- One of two side links in a robot's upper arm. It turns freely on shoulder and elbow hubs and carries the leads between them.
- Datum: shoulder axis x=y=0, elbow axis y=295, z outward from the arm's middle.
- Bearings 60×78×10 on both axes, z=93 to 103; the elbow's must slide 0.3 mm each way. Each is kept by a Ø96 ring, four M4 on Ø87.
- Hub screw heads: inside Ø114, up to z=88.75.
- Seal lips rub on z=88, at Ø147 (shoulder) and Ø124 (elbow).
- Air fittings pass beneath, up to z=99, beyond R118 from the shoulder; so does a screw head, up to z=88.5, at R96 to R106.
- Cable clamps on z=115: M4 at x=±23.5, y=118 and 176; earth screw M5 at (30,147).
- Cover on z=122: M5 at (0,−68.5), (±68.5,0), (±49.5,98), (±43.5,196), (±55.5,295), (0,350.5).
- Load: 1,100 N along the line between axes, when the arm swings sideways at full torque.
- Splash outside; 300 yearly.

Free on both hubs, this link only pushes and pulls: 1,100 N over floor and rims, about 720 mm² together, is 1.5 MPa. The force runs through the bearings at z=98, 8 mm inside that section's centroid, so it bends the link too; the most, at the rims' outer edge, is between 5 and 6 MPa. Casting and sealing set the walls, not strength. I sand cast it in A356 without a core, as an open tray with a 5 mm floor and a 6 mm rim, and mill both sides. Both bearing seats are bored in one set-up, so they stay parallel and 295 mm apart.

The shoulder seat is 0.02 mm tight and locates the link. The elbow seat is 0.02 mm loose and 0.6 mm longer than its bearing, so the two hubs can't fight over its position. Between the lobes the inner face is set back to z=101 and passes 2 mm over the air fittings. Round each hub a recess 2 mm deep clears the screw heads by 1.25 mm. Six milled pockets lighten the lobes round the bearing bosses.

The part in FreeCAD (millimetres):

```python
"""Idle side."""

import math

import FreeCAD as App
import Part
from FreeCAD import Vector

UPPER_ARM = 295                         # from J2, the shoulder axis, to J3, the elbow axis
Z = Vector(0, 0, 1)
DRAFT = 1.2                             # on castings; the foundry delivers them heat treated to T6
LEAD_IN = 0.5
SEAT_GRIP = 0.02
LOBE_J2, LOBE_J3, WAIST_ARC = 77, 64, 540
SIDE_IN, SIDE_BAY, SIDE_OUT = 88, 101, 122      # hub faces, the face between them, the rim
BOSS_J2, BOSS_J3 = 90, 82


def edges_at(shape, z):
    return [e for e in shape.Edges
            if all(abs(p.z - z) < 1e-3 for p in [e.CenterOfMass] + [v.Point for v in e.Vertexes])]


def shrink(height, angle):
    """What a draft takes off a profile over a height."""
    return height * math.tan(math.radians(angle))


def outline(arcs, grow, z):
    """A closed wire of tangent arcs, counterclockwise; each is (centre, radius), with a negative radius if hollow."""
    angles = []
    for (c, r), (d, s) in zip(arcs, arcs[1:] + arcs[:1]):
        n = (d - c) * (1 / (r - s))
        angles.append(math.atan2(n.y, n.x))
    edges = []
    for k, (c, r) in enumerate(arcs):
        a, b = angles[k - 1], angles[k]
        turn = (b - a) % (2 * math.pi) if r > 0 else -((a - b) % (2 * math.pi))
        points = [Vector(c.x + (r + grow) * math.cos(t), c.y + (r + grow) * math.sin(t), z)
                  for t in (a, a + turn / 2, a + turn)]
        edges.append(Part.Arc(*points).toShape())
    return Part.Wire(edges)


def corner(p, q, r):
    """The arc that rounds the corner from arc p to arc q."""
    a, b = p[1] - r, q[1] - r
    v = q[0] - p[0]
    d = v.Length
    t = (d ** 2 + a ** 2 - b ** 2) / (2 * d)
    h = math.copysign(math.sqrt(a ** 2 - t ** 2), a * b)
    return p[0] + v * (t / d) + Vector(-v.y, v.x, 0) * (h / d), r


PITCHES = {4: 0.7, 5: 0.8}


def tapped(at, d, depth):
    """A tapped hole, down from its mouth, with the core drilled deeper."""
    core = (d - PITCHES[d]) / 2
    drilled = depth + 1.6 * PITCHES[d]
    thread = Part.makeCylinder(d / 2, depth + 0.6, at + Z * 0.6, -Z)
    drill = Part.makeCylinder(core, drilled, at, -Z)
    tip = Part.makeCone(core, 0, 0.36 * core, at - Z * drilled, -Z)
    return thread.multiFuse([drill, tip])


def mirrored(points):
    return [*points, *[(-x, y) for x, y in points if x]]


ARM_CLAMP_SPAN = 47
IDLE_FLANGE = 114
ARM_SCREWS = mirrored([(0, -68.5), (68.5, 0), (49.5, 98), (43.5, 196), (55.5, UPPER_ARM), (0, UPPER_ARM + 55.5)])
ARM_RIM = 6
ARM_FLOOR = 106
HUBS = (0, UPPER_ARM)
BIG_BEARING, BEARING_Z = (60, 78, 10), 93                   # 6812
BEARING_TOP = BEARING_Z + BIG_BEARING[2]
RETAINER, RETAINER_PCD = (73, 96), 87
IDLE_FLOATS = (0, 0.3)          # the J2 bearing locates the idle side; the J3 bearing's outer ring slides so far each way in an H7 seat
IDLE_POCKET_Z, IDLE_POCKET_R, IDLE_BOSS_R, IDLE_RIBS = 94, 6.2, 51.5, (20, 8)      # pockets lighten the lobes round the bearings' bosses
ARM_CLAMP_Y, ARM_CLAMP_Z = (118, 176), 115
ARM_EARTH = (30, 147)


def bone_arcs():
    """The upper arm's outline: two lobes and a hollow arc on each flank."""
    r2, r3 = LOBE_J2 + WAIST_ARC, LOBE_J3 + WAIST_ARC
    along = (r2 ** 2 - r3 ** 2 + UPPER_ARM ** 2) / (2 * UPPER_ARM)
    across = math.sqrt(r2 ** 2 - along ** 2)
    return [(Vector(0, 0, 0), LOBE_J2), (Vector(across, along, 0), -WAIST_ARC),
            (Vector(0, UPPER_ARM, 0), LOBE_J3), (Vector(-across, along, 0), -WAIST_ARC)]


def bone(inset, z):
    return outline(bone_arcs(), -inset, z)


def side_skin():
    bay = Part.makeBox(3 * LOBE_J2, UPPER_ARM, 30, Vector(-1.5 * LOBE_J2, 0, SIDE_BAY - 30))
    for y, r in zip(HUBS, (BOSS_J2, BOSS_J3)):
        bay = bay.cut(Part.makeCone(r - 6, r + 7, SIDE_BAY - SIDE_IN + 15, Vector(0, y, SIDE_IN - 13)))
    upper, lower = [Part.makeLoft([bone(0, ARM_FLOOR), bone(shrink(abs(end - ARM_FLOOR), DRAFT), end)], True, True)
                    for end in (SIDE_OUT, SIDE_IN)]
    skin = upper.fuse(lower).removeSplitter().cut(bay)
    return skin.makeFillet(10, [e for e in edges_at(skin, SIDE_BAY) if abs(e.CenterOfMass.x) < 1])


def open_side(floor):
    """The hollow of an arm side, round its screw bosses."""
    j2, right, j3, left = [(c, r - ARM_RIM - 0.6) for c, r in bone_arcs()]
    s = [(Vector(x, y, 0), -7.6) for x, y in ARM_SCREWS]
    rim = [s[0], j2, s[1], j2, right, s[2], right, s[3], right, s[4], j3,
           s[5], j3, s[9], left, s[8], left, s[7], left, j2, s[6], j2]
    arcs = []
    for p, q in zip(rim, rim[1:] + rim[:1]):
        arcs.append(p)
        if p in s or q in s:
            arcs.append(corner(p, q, 3.5))
    top = SIDE_OUT + 1
    room = Part.makeLoft([outline(arcs, 0, floor), outline(arcs, shrink(top - floor, 1.8), top)], True, True)
    return room.makeFillet(2.5, edges_at(room, floor))


def slot(span, r, y, z):
    """A slot along x, from its centre distance and end radius."""
    h = span / 2
    a, b = Vector(h, y - r, z), Vector(h, y + r, z)
    c, d = Vector(-h, y + r, z), Vector(-h, y - r, z)
    return Part.Wire([
        Part.Arc(a, Vector(h + r, y, z), b).toShape(),
        Part.LineSegment(b, c).toShape(),
        Part.Arc(c, Vector(-h - r, y, z), d).toShape(),
        Part.LineSegment(d, a).toShape(),
    ])


def pads():
    """Pads for the harness clamps and the earth lug."""
    z = ARM_FLOOR - 1
    height = ARM_CLAMP_Z - z
    less = shrink(height, 3)
    clamps = [Part.makeLoft([slot(ARM_CLAMP_SPAN, 6, y, z), slot(ARM_CLAMP_SPAN, 6 - less, y, ARM_CLAMP_Z)], True, True)
              for y in ARM_CLAMP_Y]
    return clamps + [Part.makeCone(7, 7 - less, height, Vector(*ARM_EARTH, z))]


def disc(r, y, z):
    return Part.Face(Part.Wire([Part.makeCircle(r, Vector(0, y, z))]))


def idle_pockets():
    """They lie between each bearing's boss and the rim, with a rib to each screw boss and one along the arm."""
    z, r = IDLE_POCKET_Z, IDLE_POCKET_R
    wide, slim = IDLE_RIBS[0] + 2 * r, IDLE_RIBS[1] + 2 * r
    ribs = [
        Part.makePlane(3 * LOBE_J2, wide, Vector(-1.5 * LOBE_J2, -wide / 2, z)),
        Part.makePlane(wide, 2 * LOBE_J2, Vector(-wide / 2, -2 * LOBE_J2, z)),
        Part.makePlane(slim, UPPER_ARM, Vector(-slim / 2, 0, z)),
    ]
    # the path of a cutter's centre, then widened by the cutter's radius
    inside = Part.Face(bone(ARM_RIM + 3.5 + r, z))
    pockets = []
    for y, boss in zip(HUBS, (BOSS_J2, BOSS_J3)):
        plan = disc(boss - 3 - r, y, z).cut(disc(IDLE_BOSS_R + r, y, z)).common(inside)
        for rib in ribs:
            plan = plan.cut(rib)
        pockets += [face.makeOffset2D(r).extrude(Z * (SIDE_OUT + 1 - z)) for face in plan.Faces]
    return pockets


side = side_skin().cut(open_side(ARM_FLOOR))
for pad in pads():
    side = side.fuse(pad)
side = side.removeSplitter()
for pocket in idle_pockets():
    side = side.cut(pocket)

for y, free in zip(HUBS, IDLE_FLOATS):
    floor = BEARING_TOP + free
    # relief for the flange, floor for the retainer, and mouth
    side = side.cut(Part.makeCylinder((IDLE_FLANGE + 1) / 2, 3, Vector(0, y, SIDE_IN - 1)))
    side = side.cut(Part.makeCylinder((RETAINER[1] + 1) / 2, SIDE_OUT + 1 - floor, Vector(0, y, floor)))
    side = side.cut(Part.makeCylinder(RETAINER[0] / 2, BEARING_Z - SIDE_IN + 2, Vector(0, y, SIDE_IN - 1)))
    # bearing seat with its lead-in
    r = (BIG_BEARING[1] + (SEAT_GRIP if free else -SEAT_GRIP)) / 2
    bottom = BEARING_Z - free
    seat = Part.makeCylinder(r, floor - LEAD_IN - bottom, Vector(0, y, bottom))
    lead = Part.makeCone(r, r + LEAD_IN + 0.3, LEAD_IN + 0.3, Vector(0, y, floor - LEAD_IN))
    side = side.cut(seat.fuse(lead))
    # retainer screws
    for k in range(4):
        angle = math.radians(45 + 90 * k)
        at = Vector(RETAINER_PCD / 2 * math.cos(angle), y + RETAINER_PCD / 2 * math.sin(angle), floor)
        side = side.cut(tapped(at, 4, 9.5))

for y in ARM_CLAMP_Y:
    for x in (-ARM_CLAMP_SPAN / 2, ARM_CLAMP_SPAN / 2):
        side = side.cut(tapped(Vector(x, y, ARM_CLAMP_Z), 4, 8))
side = side.cut(tapped(Vector(*ARM_EARTH, ARM_CLAMP_Z), 5, 9))
for x, y in ARM_SCREWS:
    side = side.cut(tapped(Vector(x, y, SIDE_OUT), 5, 8.5))

result = side.removeSplitter()
Part.show(result)
```
